This is the air cylinder of an artificial finger that taps touch screens; it drops into a 15 mm bore, 33 mm deep, whose top face is the datum for all depths. Air of up to 0.5 MPa enters from the bore's wall at 6 mm, and an M5 thumb screw with a cone point at 18 mm, a quarter turn clockwise from the air, seen from above. A 7.99 mm piston, 10 mm long, moves from 7 mm deep (its top) down by 15 mm, on a 4 mm rod with a 7 mm clip; its 5.5 mm return spring, in a 7.6 mm buffer sleeve, stands at 48 mm. An M10 x 1 plug with a 1 mm O-ring under its head closes the top, and a rod guide the bottom; the guide goes in 12 mm deep, the first 7 mm of it M12 x 1 and the rest a plain 10.6 mm spigot. It must take a 100 N upward push, lead charge from spring to thumb screw, and come out without tools. 60 a year.

Nearly everything here is round and on one axis, and the part must conduct, so I turn it from C360 brass. The bore is reamed to 8 H6, because its gap to the piston is the piston's only seal.

An 18 mm collar sits on the datum face. Two O-ring grooves, 3 mm above and below the air port, seal it in the holder. They are 0.78 mm deep, which with the 0.02 mm gap to the holder squeezes a 1 mm cord by 20%, and no hose is attached. The upper groove lies over the plug's thread and still leaves 1.7 mm of wall.

The thumb screw enters a dimple set 0.3 mm above its axis. The cone therefore draws the collar down, and it also takes the 100 N.

The reamed length ends at 36 mm, below the piston's lowest place. Under it the bore is 7.8 mm, down to a 2 mm floor for the spring. A 1.5 mm vent at 35 mm opens just below the holder. The lacquer is masked off the contact faces.

CAD program (build123d, mm):

```python
"""Stylus barrel: a single-acting air cylinder over the socket for the rod guide.
z runs up from the barrel's lower end; the datum face, under the collar, is at z = 62."""

import itertools
from build123d import *

RIGHT = (1, 0, 0)
LEFT = (-1, 0, 0)
BACK = (0, 1, 0)
UP = (0, 0, 1)
DOWN = (0, 0, -1)
ORIGIN, BOTH = (0, 0, 0), (-1, 1)
STANDING = (Align.CENTER, Align.CENTER, Align.MIN)


def grid(xs, ys, zs):
    """Every point with one of these x, y and z."""
    return list(itertools.product(*(v if isinstance(v, (tuple, list, range)) else (v,) for v in (xs, ys, zs))))


def pair(half, middle=0):
    return middle - half, middle + half


HANGER_Z = 984
HOLDER_H = 33
CLAMP_UP = 15
CELL_GAP = 0.5
PORT = (0, 27, CELL_GAP)
STYLUS_Z = 955
BARREL_D, BARREL_FIT, COLLAR_D, COLLAR_T = 15, 0.04, 18, 4
COLLAR_Z = HANGER_Z + HOLDER_H - STYLUS_Z
BARREL_L, PORT_Z = COLLAR_Z + COLLAR_T, HANGER_Z + PORT[1] - STYLUS_Z
DIMPLE_D, DIMPLE_PILOT, DIMPLE_DEPTH, DIMPLE_DRAW = 3.6, 1.5, 1.5, 0.3  # it lies above the thumb screw's axis, so the point draws the collar down
DIMPLE = ((BARREL_D - BARREL_FIT) / 2, 0, HANGER_Z + CLAMP_UP + DIMPLE_DRAW - STYLUS_Z)
BORE_D, BORE_FLOOR, BORE_REAMED, ROD_WAY_D, VENT_D, VENT_Z = 8, 14, 26, 4.5, 1.5, 27
PLUG_D = 10
SEAL_SEAT_D = 12.6
SEAL_SEAT_DEPTH = 0.8
GROOVE_Z, GROOVE_D, GROOVE_W = pair(3, PORT_Z), BARREL_D - 2 * SEAL_SEAT_DEPTH, 1.3  # two O-rings seal the port in the holder
PLUG_THREAD = 7.5
PLUG_HOLE = 9
FERRULE_D = 12
SPIGOT_L = 12
SOCKET_THREAD = 9
COLLAR_FLATS = (16, COLLAR_T)


def at(point, way=UP, x=None):
    """The place at a point with z along a way."""
    return Location(Plane(origin=point, z_dir=way, x_dir=x or (BACK if way in (LEFT, RIGHT) else RIGHT)))


def block(x, y, z, mode=Mode.ADD):
    """A box between two x, two y and two z."""
    with Locations((sum(x) / 2, sum(y) / 2, sum(z) / 2)):
        Box(abs(x[1] - x[0]), abs(y[1] - y[0]), abs(z[1] - z[0]), mode=mode)


def bosses(points, way, d, length, mode=Mode.ADD):
    if points:
        with Locations(*[at(p, way) for p in points]):
            Cylinder(d / 2, length, align=STANDING, mode=mode)


def holes(points, way, d, depth):
    bosses(points, way, d, depth, Mode.SUBTRACT)


def countersunk(points, way, hole, d):
    with Locations(*[at(p, way) for p in points]):
        Cone(d / 2, hole / 2, (d - hole) / 2, align=STANDING, mode=Mode.SUBTRACT)


def blind_holes(points, way, d, depth):
    """Holes that end in the drill's point."""
    holes(points, way, d, depth)
    with Locations(*[at(p, way) * Pos(0, 0, depth) for p in points]):
        Cone(d / 2, 0, 0.3 * d, align=STANDING, mode=Mode.SUBTRACT)


def spanner_flats(flats, end, inward):
    """Two flats on a turned piece, from its end at that height."""
    size, length = flats
    for s in BOTH:
        block((s * size / 2, s * size), pair(size), (end, end + inward * length), Mode.SUBTRACT)


def outline(points):
    with BuildSketch() as sketch:
        Polygon(*points, align=None)
    return sketch.sketch


def turned(points, mode=Mode.ADD):
    """Revolves an outline of (radius, z) about z."""
    revolve(Plane.XZ * outline(points), Axis.Z, mode=mode)


r = (BARREL_D - BARREL_FIT) / 2
with BuildPart() as part:
    turned([(0, 0), (r - 1, 0), (r, 1), (r, COLLAR_Z), (COLLAR_D / 2, COLLAR_Z), (COLLAR_D / 2, BARREL_L), (0, BARREL_L)])
    for z in GROOVE_Z:
        low, high = pair(GROOVE_W / 2, z)
        turned([(GROOVE_D / 2, low), (r, low), (r, high), (GROOVE_D / 2, high)], Mode.SUBTRACT)
    mouth = [(0, 0, BARREL_L)]
    holes(mouth, DOWN, ROD_WAY_D, BARREL_L)
    holes(mouth, DOWN, BORE_D - 0.2, BARREL_L - BORE_FLOOR)
    holes(mouth, DOWN, BORE_D, BARREL_L - BORE_REAMED)
    blind_holes(mouth, DOWN, PLUG_D - 1, PLUG_HOLE)  # its cone leads the piston in
    holes(mouth, DOWN, PLUG_D, PLUG_THREAD)
    holes(mouth, DOWN, SEAL_SEAT_D, SEAL_SEAT_DEPTH)
    holes([ORIGIN], UP, FERRULE_D - 1, SPIGOT_L)
    holes([ORIGIN], UP, FERRULE_D, SOCKET_THREAD)
    holes(grid(0, 0, (PORT_Z, VENT_Z)), BACK, VENT_D, BARREL_D)  # air port and vent
    blind_holes([DIMPLE], LEFT, DIMPLE_PILOT, DIMPLE_DEPTH)
    countersunk([DIMPLE], LEFT, DIMPLE_PILOT, DIMPLE_D)
    spanner_flats(COLLAR_FLATS, BARREL_L, -1)

result = part.part
```
